- Mounts a small servo motor in a robot's forearm and lets a fitter tension its toothed belt.
- Two per robot, 800 a year; one pattern for both motors.
- Datum: the motor's axis; x along the belt, y across it.
- Motor: 40 square, flange 6 thick, pilot 30 × 2.5, four M4 × 10 screws on a 46 circle at 45°, put in from the motor's side.
- Forearm: two M4 threads at (±15, 40) in a milled face. Their screws have washers, 9 × 0.8, under the heads. The motor must move at least 2 each way along x.
- One of the two motors also has a bearing bracket on the plate's far side, held by two M4 at (±8, 23).
- Belt pull on the shaft: up to 250 N along x.

All the holes lie in one plane, so this is a flat plate: laser-cut 4 mm S235, tapped in a jig and zinc-plated. The 6 mm flange and 4 mm plate take the M4 × 10 screws exactly, with nothing standing out on the belt's side.

The motor's pilot sits in a 30.3 hole. Two slots, 4.5 wide and with 5 between their end centres, give ±2.5 of travel along the belt. The plate is 42 wide round the motor and widens to 50 at the slots, to keep metal beside their ends.

The belt pulls 40 away from the two clamping screws. That is 250 N × 40 / 30 = 333 N at each screw across the belt, and 125 N along it, or 356 N together. An M4 with about 4 kN of preload holds roughly 480 N by friction.

Both plates get the bracket's two threads. On one motor they stay empty, which is cheaper than stocking two patterns.

The part in build123d (millimetres):

```python
"""Wrist motor plate."""

import math
from functools import cache
from typing import NamedTuple
from build123d import *

CUT = Mode.SUBTRACT
PITCH = {3: 0.5, 4: 0.7, 5: 0.8, 6: 1, 8: 1.25, 10: 1.5, 12: 1.75, 14: 2, 16: 2}
TAP_DRILL = {3: 2.5, 4: 3.3, 5: 4.2, 6: 5, 8: 6.8, 10: 8.5, 12: 10.2, 14: 12, 16: 14}
CLEAR = {3: 3.4, 4: 4.5, 5: 5.5, 6: 6.6, 8: 9, 10: 11, 12: 13.5, 14: 15.5, 16: 18, 20: 22}
POINT = 140


def polar(r, degrees, centre=(0, 0)):
    return centre[0] + r * math.cos(math.radians(degrees)), centre[1] + r * math.sin(math.radians(degrees))


def ring(pcd, count, start=0):
    return [polar(pcd / 2, start + 360 * k / count) for k in range(count)]


def outline(*points):
    """A face through corners (x, y), or (x, y, radius) where they are rounded."""
    edges, marks = [], []
    for before, here, after in zip(points[-1:] + points[:-1], points, points[1:] + points[:1]):
        at = Vector(here[:2])
        if len(here) == 2 or not here[2]:
            marks.append([at])
            continue
        a, b = (Vector(before[:2]) - at).normalized(), (Vector(after[:2]) - at).normalized()
        half = math.acos(a.dot(b)) / 2
        run = here[2] / math.tan(half)
        marks.append([at + a * run, at + (a + b).normalized() * (here[2] / math.sin(half) - here[2]), at + b * run])
    for here, after in zip(marks, marks[1:] + marks[:1]):
        if len(here) == 3:
            edges.append(Edge.make_three_point_arc(*here))
        if (here[-1] - after[0]).length > 1e-6:
            edges.append(Edge.make_line(here[-1], after[0]))
    return upward(Face(Wire(edges)))


def upward(face):
    return face if face.normal_at().Z > 0 else -face


def rect(x0, x1, y0, y1, r=0):
    return outline((x0, y0, r), (x1, y0, r), (x1, y1, r), (x0, y1, r))


class Holes(NamedTuple):
    """Like holes that enter the plane from its outside."""
    on: Plane
    at: list
    d: float
    depth: float
    kind: str = "drill"  # or "tap", "ream"
    blind: bool = False
    sunk: tuple = ()  # counterbore: diameter, depth
    fine: float = 0  # pitch of a fine thread
    through: float = 0  # the drill goes on so far under a short thread
    point: float = POINT

    @property
    def pitch(self):
        return self.fine or PITCH.get(self.d, 0)

    @property
    def core(self):
        """The drill's diameter."""
        return {"drill": self.d, "ream": round(self.d - 0.2, 1), "tap": self.d - self.fine if self.fine else TAP_DRILL.get(self.d)}[self.kind]

    @property
    def drilled(self):
        """How deep the drill's full diameter goes."""
        return self.through or self.depth + self.blind * {"drill": 0, "ream": 1, "tap": 2 * self.pitch}[self.kind]

    def threads(self):
        ends = [[list(self.on.from_local_coords((x, y, -z))) for z in (0, self.depth)] for x, y in self.at]
        return [{"male": False, "d": self.d, "pitch": self.pitch, "from": a, "to": b} for a, b in ends]

    def seats(self, lift=0):
        """Where the heads of the screws in these holes bear."""
        return [self.on.location * Pos(x, y, lift - (self.sunk[1] if self.sunk else 0)) for x, y in self.at]


def clearance(on, at, m, depth, sunk=()):
    return Holes(on, at, CLEAR[m], depth, sunk=sunk)


def tapped(on, at, m, depth, blind=True):
    return Holes(on, at, m, depth, "tap", blind)


def drill(*tables):
    for h in tables:
        r, core = h.d / 2, h.core / 2
        mouth = [(0, 0), (h.sunk[0] / 2, 0), (h.sunk[0] / 2, -h.sunk[1]), (r, -h.sunk[1])] if h.sunk else [(0, 0), (r, 0)]
        run_out = [(core, -h.depth), (core, -h.drilled)] if h.drilled > h.depth else []
        tip = h.drilled + h.blind * core / math.tan(math.radians(h.point / 2))
        tool = Solid.revolve(Plane.XZ * outline(*mouth, (r, -h.depth), *run_out, (0, -tip)), 360, Axis.Z)
        add([h.on.location * Pos(x, y) * tool for x, y in h.at], mode=CUT)


class Seat(NamedTuple):
    """A machined round recess that enters the plane from its outside; a fit is H7 and has a lead-in."""
    on: Plane
    d: float
    depth: float
    fit: bool = True


class Motor(NamedTuple):
    """AC servo motor. z = 0 is its flange's face, and its shaft points to +z."""
    size: int
    pilot: int
    pilot_h: float
    pcd: int
    screw: int
    flange: int
    stator: int  # lengths from the flange's face
    brake: int
    length: int
    shaft: int
    shaft_l: int
    key: int  # 0: a flat


MOTOR_40 = Motor(40, 30, 2.5, 46, 4, 6, 48, 78, 96, 8, 30, 0)  # J5 and J6


def motor_holes(m):
    return ring(m.pcd, 4, 45)


TRAY_Y = -100
PLATE_SCREWS = [(-15, 40), (15, 40)]  # from a wrist motor's axis
PULLEY_W = 12
J6_BELT_Y = -129
OUTRIGGER_BEARING = (15, 24, 5)  # 6802, sealed: the J6 motor's pulley runs in it, close behind the belt
MOTOR_PLATE_T, SLOT_L = 4, 5
MOTOR_PLATE_THREADS = tapped(Plane.XY.offset(MOTOR_PLATE_T), motor_holes(MOTOR_40), 4, MOTOR_PLATE_T, False)
OUTRIGGER_TOP = TRAY_Y - J6_BELT_Y - PULLEY_W / 2 - 1
OUTRIGGER_SEAT = Seat(Plane.XY.offset(OUTRIGGER_TOP), OUTRIGGER_BEARING[1] - 0.01, OUTRIGGER_BEARING[2])
OUTRIGGER_HOLES = clearance(OUTRIGGER_SEAT.on, [(-8, 23), (8, 23)], 4, OUTRIGGER_TOP - MOTOR_PLATE_T, (8, 6))
OUTRIGGER_THREADS = MOTOR_PLATE_THREADS._replace(at=OUTRIGGER_HOLES.at)


@cache
def make_wrist_motor_plate():
    """Slides on its slots to tension the belt."""
    with BuildPart() as plate:
        with BuildSketch():
            add([rect(-21, 21, -20.5, 40, 3), rect(-25, 25, 30, 48, 3)])
            Circle(MOTOR_40.pilot / 2 + 0.15, mode=CUT)
            with Locations(*PLATE_SCREWS):
                SlotCenterToCenter(SLOT_L, CLEAR[4], mode=CUT)
        extrude(amount=MOTOR_PLATE_T)
        drill(MOTOR_PLATE_THREADS, OUTRIGGER_THREADS)
    return plate.part


result = make_wrist_motor_plate()
```
